Cross member of a fork carriage for empty pallets. Two are needed in each machine, 60 a year, and one design should serve both places.

- Datum: the carriage's middle. Two upright steel plates face each other at x = ±425, and the member joins them.
- Lower place: two forks hang under it at x = ±320. Each carries 1375 N, 660 mm in front of the member's axis.
- Upper place: a lifting cylinder pushes up at x = 0 with at most 4.7 kN, 100 mm behind the axis.
- Upright room at each place: 100 mm. Depth: under 90 mm, centred on the axis, because the cylinder's body passes 45 mm behind the lower member's axis when the forks sink.
- Dry, dusty hall; about one lift every few minutes.

The two places load it differently. Below, each fork twists the end of the member with 1375 N x 0.66 m = 907 N m. Above, the cylinder bends it: 4.7 kN in the middle of 850 mm gives 1.0 kN m. Pushing 100 mm behind the axis, it also twists the member with 470 N m, half of it to each end.

A closed section deals with both, where a channel or flat bar would twist too far. I choose 80 x 80 x 4 tube in S235. The forks' twist gives about 20 MPa of shear, and the cylinder's push some 35 MPa of bending with 5 MPa of shear. Both are low, which keeps the fork tips from sagging and suits welds that are loaded again and again.

The 80 mm faces also give forks and cylinder lug a flat seat, and the lower member clears the cylinder's body by 5 mm. The length is 850 mm, sawn square, so each end can be welded all round to its plate. There are no holes, so the two pieces are identical and cannot be mixed up.

The part in OpenSCAD (millimetres):

```openscad
// Fork yoke.

$fn = 96;

TUBE_80 = [80, 80, 4];
TRACK_PLAY = 0.4;
STUD_L = 20;
SHIM = [80, 50, 4];  // a pack of leaves, made up on assembly to between 0 and 8
MAST_X = 505;
RACK_PAD = [80, 36, 15.6];
FORK_SEAT = MAST_X - TUBE_80[0] / 2 - TRACK_PLAY - RACK_PAD[2] - SHIM[2];

module rounded_rectangle(w, h, r) {
    offset(r = r)
        square([w - 2 * r, h - 2 * r], center = true);
}

module tube_section(w, h, wall) {
    difference() {
        rounded_rectangle(w, h, 2 * wall);
        rounded_rectangle(w - 2 * wall, h - 2 * wall, wall);
    }
}

// A sawn length of tube along x, centred on the origin; the section's height is upright.
module tube(section, length) {
    rotate([90, 0, 90])
        linear_extrude(height = length, center = true)
            tube_section(section[0], section[1], section[2]);
}

module fork_yoke() {
    tube(TUBE_80, 2 * (FORK_SEAT - STUD_L));
}

fork_yoke();
```
